This former carries a transformer's winding on a ferrite core and holds its ten pins, 1,000,000 a year. Measured up the core's axis from the lower back's inner face, the upper back lies from 19.2 to 23.6 mm (its inner face at 18.7 mm in the smallest core); the centre legs are 9.9 mm round, the backs 11.5 mm wide and the window at least 21.2 mm across, while the 0.8 mm pins, with ridges 0.94 mm across, run from 19 to 29.5 mm at 5 mm pitch in two rows 17.5 mm apart, and must pass a 1.6 mm board by 1.5 mm. It needs 72 mm² of winding room, space for 0.8 mm leads, 3 mm from pin to core, marks for pin 1 and the rows, flame class V-0, and strength for 10 N on every pin and a 400 °C solder dip; thermoset walls fill from about 1.2 mm, and thermoplastic ones go thinner.

The solder dip rules out PBT, which would melt, so this is V-0 phenolic, injected. Flanges 21 mm across and 18.6 mm over both just enter the smallest window. With a 10.3 mm bore and walls near 1.2 mm, the tube is 12.7 mm and the bay holds 66 mm², 8% short of the request.

Rails 12 mm apart straddle the upper back, and low ribs the lower one. Slots 1.7 mm wide lead the wires out between the pins. Walls rise to 25.3 mm between pins and core: they make the path about 3.8 mm, keep the core off the board and let the pins pass it by 2.6 mm. Each pin has a blind 0.79 mm hole, 3 mm deep, with a lead-in.

The tool parts along the tube, so the bore narrows to mid-length; side slides form the bay, which widens outward. Cut corners at both ends mark pin 1, and a groove marks its row.

The model, in build123d:

```python
"""Bobbin."""

from math import cos, isclose, radians, tan
from build123d import *

PINS, PITCH, ROW_SPAN = 5, 5, 17.5
PIN_HOLE_D, PIN_GRIP = 0.79, 3  # a light press fit, down to the floor of a cored hole
PIN_MOUTH_D = 1.2
BOBBIN_W, BOBBIN_D = 25, 23.5
BOBBIN_L, FLANGE_D = 18.6, 21  # within the least EER28 window, 18.7 high and 21.2 across
TUBE_D, TUBE_ROOT_R = 12.7, 0.3
BORE_D, BORE_DRAFT = 10.3, 0.5  # narrowest at mid-length
FLANGE_T, BAY_DRAFT = 1.3, 0.5
CHANNEL_W = 12  # room for a core back between the rails, and between the ribs
DRAFT, CORNER_R, EDGE_R = 1, 0.3, 0.2
TAB_SPAN = 17.6
NOTCH_X, NOTCH_W, NOTCH_DEPTH, NOTCH_FLARE = 3, 2.3, 2.7, 8
RIB_L, RIB_T, RIB_H = 16.8, 1.9, 1.6
TAB_R, SEAM_STEP = 0.4, 0.1
RAIL_TOP = 22
SLOT_W, SLOT_MOUTH_R = 1.7, 0.4
INNER_SLOT_DEPTH, OUTER_SLOT_DEPTH = 3.4, 2.8
SLOT_KNEE, SLOT_LEAN = 2.6, 18  # from this far under the rail's top, the slots lean toward its middle
WALL_T, WALL_H, WALL_DRAFT = 1.3, 3.3, 0.5
BEAD_R, BEAD_H, SCALLOP_R = 1.5, 0.6, 0.8
POST_W, POST_H, POST_ANGLE = 1.8, 1.2, 55
KEY_CHAMFER, KEY_R, KEY_GROOVE_D = 1.5, 1.5, 2
EJECTOR_D, EJECTOR_DEPTH, EJECTOR_X, EJECTOR_Y = 1.5, 0.05, 9.4, 10.6
PIN_PLACES = GridLocations(PITCH, ROW_SPAN, PINS, 2).locations
EJECTOR_PLACES = GridLocations(EJECTOR_X, 2 * EJECTOR_Y, 3, 2).locations


def pin_rail():
    """The rail on the +y side: five pin blocks, four wire slots and the standoff wall."""
    foot, wall_face = BOBBIN_L - FLANGE_T, CHANNEL_W / 2 + WALL_T
    knee, front = RAIL_TOP - SLOT_KNEE, Plane.XZ.offset(-BOBBIN_D / 2)
    lean = (knee - foot) * tan(radians(SLOT_LEAN))
    with BuildPart() as rail:
        with BuildSketch(Plane.XY.offset(foot)), Locations((0, CHANNEL_W / 2)):
            Trapezoid(BOBBIN_W, (BOBBIN_D - CHANNEL_W) / 2, 90 - DRAFT, align=(Align.CENTER, Align.MIN))
        extrude(amount=RAIL_TOP - foot, taper=DRAFT)
        top = rail.faces().sort_by(Axis.Z)[-1]

        # Standoff wall: a bead between each two pins, a post at each end
        with BuildSketch(Plane.XY.offset(RAIL_TOP)) as wall:
            Rectangle(BOBBIN_W + 2 * POST_W, 2 * wall_face)
            with Locations((0, wall_face + BEAD_H - BEAD_R)), GridLocations(PITCH, 0, PINS - 1, 1):
                Circle(BEAD_R)
            with Locations((0, wall_face + POST_H / 2)), GridLocations(BOBBIN_W, 0, 2, 1):
                Trapezoid(2 * POST_W, POST_H, POST_ANGLE)
            fillet(wall.vertices().filter_by_position(Axis.X, -BOBBIN_W / 2, BOBBIN_W / 2), SCALLOP_R)
            add(Pos(Z=-RAIL_TOP) * top, mode=Mode.INTERSECT)
        with BuildPart() as standoff:
            extrude(wall.sketch, WALL_H)
            draft(standoff.faces().filter_by(Plane.XY, reverse=True), Plane.XY.offset(RAIL_TOP), WALL_DRAFT)
            fillet(standoff.edges().group_by(Axis.Z)[-1], EDGE_R)
        shelf = rail.faces().filter_by(Plane.XY).sort_by(Axis.Z)[1]
        fillet(shelf.edges().filter_by_position(Axis.Y, 0, ROW_SPAN / 2), EDGE_R)

        # Wire slots
        for x, depth, outer_lean in ((PITCH / 2, INNER_SLOT_DEPTH, 0), (1.5 * PITCH, OUTER_SLOT_DEPTH, lean)):
            a, b = x - SLOT_W / 2, x + SLOT_W / 2
            above, below = RAIL_TOP + 1, 2 * foot - knee
            with BuildPart(mode=Mode.SUBTRACT) as slots:
                with BuildSketch(front):
                    Polygon((a, above), (a, knee), (a - 2 * lean, below),
                            (b - 2 * outer_lean, below), (b, knee), (b, above), align=None)
                extrude(amount=depth)
                draft(slots.faces().filter_by(Plane.XZ, reverse=True), front, DRAFT)
                mirror(about=Plane.YZ)
        fronts = rail.faces().sort_by(Axis.Y)[-PINS:]
        fillet(fronts.edges().filter_by(Axis.X, reverse=True), SLOT_MOUTH_R)
    return rail.part


edge, middle = BOBBIN_D / 2, BOBBIN_L / 2
floor, roof = FLANGE_T, BOBBIN_L - FLANGE_T
rail = pin_rail()
with BuildPart() as bobbin:
    # Tab flange, with a cut corner at pin 1
    with BuildSketch(mode=Mode.PRIVATE) as notches:
        with Locations((0, NOTCH_DEPTH / 2 - edge)), GridLocations(2 * NOTCH_X, 0, 2, 1):
            Trapezoid(NOTCH_W, NOTCH_DEPTH, 90 - NOTCH_FLARE)
        mirror(about=Plane.XZ)  # the far tabs repeat the near ones
    with BuildSketch() as flange:
        Trapezoid(TAB_SPAN, edge, 90 - DRAFT, align=(Align.CENTER, Align.MIN))
        mirror(about=Plane.XZ)
        chamfer(flange.vertices().group_by(Axis.Y)[0].sort_by(Axis.X)[-1], KEY_CHAMFER)
        Circle(FLANGE_D / 2)
        add(notches.sketch, mode=Mode.SUBTRACT)
        corners = flange.vertices().filter_by(lambda v: abs(v.Y) > CORNER_R)
        key, *others = corners.sort_by_distance((TAB_SPAN / 2, KEY_CHAMFER - edge))
        fillet(others, TAB_R)
        fillet(flange.vertices().sort_by_distance(key)[0], KEY_R)
    extrude(amount=FLANGE_T)

    # A rib on each side of the core back, and a pad under the tab at pin 1, set in at the mould's seam
    with BuildSketch() as ribs:
        with GridLocations(0, CHANNEL_W + RIB_T, 1, 2):
            Rectangle(RIB_L, RIB_T)
        with Locations((NOTCH_X, -edge)):
            Rectangle(RIB_L / 2 - NOTCH_X, edge - CHANNEL_W / 2, align=Align.MIN)
        fillet(ribs.vertices(), CORNER_R)
        offset(flange.sketch, -SEAM_STEP, mode=Mode.INTERSECT)
    extrude(amount=RIB_H, dir=(0, 0, -1))
    sides = bobbin.faces().filter_by(Plane.XY, reverse=True).filter_by_position(Axis.Z, -RIB_H, 0)
    draft(sides, Plane.XY, -DRAFT)
    fillet(bobbin.edges().group_by(Axis.Z)[0], EDGE_R)  # leads the core in

    # Pin flange and rails, with a fillet where they meet
    with BuildSketch(Plane.XY.offset(BOBBIN_L)):
        Circle(FLANGE_D / 2)
        Rectangle(BOBBIN_W, CHANNEL_W + WALL_T, mode=Mode.INTERSECT)
    extrude(amount=-FLANGE_T)
    with PolarLocations(0, 2):
        add(rail)  # the far rail's slots repeat the near ones
    fillet(bobbin.edges(Select.NEW).filter_by_position(Axis.Z, roof + EDGE_R, RAIL_TOP), CORNER_R)

    # Tube and winding bay: the bay widens toward both slides of the mould
    with Locations((0, 0, middle)):
        Cylinder(TUBE_D / 2 + 2 * TUBE_ROOT_R, roof - floor)
    flare = BOBBIN_D * tan(radians(BAY_DRAFT))
    with BuildPart(mode=Mode.SUBTRACT) as bay:
        with BuildSketch(Plane.YZ):
            Polygon((0, floor), (BOBBIN_D, floor - flare), (BOBBIN_D, roof + flare), (0, roof), align=None)
        extrude(amount=BOBBIN_W, both=True)
        Cylinder(TUBE_D / 2, 2 * BOBBIN_L, mode=Mode.SUBTRACT)
        fillet(bay.edges().filter_by(GeomType.ELLIPSE), TUBE_ROOT_R)
        mirror(about=Plane.XZ)
    cheeks = bobbin.faces().filter_by(lambda f: isclose(abs(f.normal_at().Z), cos(radians(BAY_DRAFT))))
    rims = cheeks.edges().filter_by(lambda e: abs(e.center().Y) > CHANNEL_W / 2 + WALL_T)
    fillet(rims, EDGE_R)  # leads bend over these

    # Bore for the EER28 centre legs
    mouth = BORE_D / 2 + middle * tan(radians(BORE_DRAFT))
    with BuildSketch(Plane.XZ):
        Polygon((0, 0), (mouth, 0), (BORE_D / 2, middle), (mouth, BOBBIN_L), (0, BOBBIN_L), align=None)
    revolve(axis=Axis.Z, mode=Mode.SUBTRACT)

    # Polarity keys on the near rail: a cut corner at pin 1, a groove at pin 4
    with BuildSketch(Plane.XY.offset(RAIL_TOP)):
        with Locations((BOBBIN_W / 2, -edge)):
            RegularPolygon(KEY_CHAMFER, 4)
        with Locations((-PITCH, -edge)):
            Circle(KEY_GROOVE_D / 2)
    extrude(amount=-middle, mode=Mode.SUBTRACT)

    # Ejector seats, and a blind hole with a lead-in for each pin
    with Locations((0, 0, RAIL_TOP)):
        with Locations(EJECTOR_PLACES):  # three on the far rail too
            Hole(EJECTOR_D / 2, EJECTOR_DEPTH)
        with Locations(PIN_PLACES):
            CounterSinkHole(PIN_HOLE_D / 2, PIN_MOUTH_D / 2, PIN_GRIP, 90)

result = bobbin.part
```
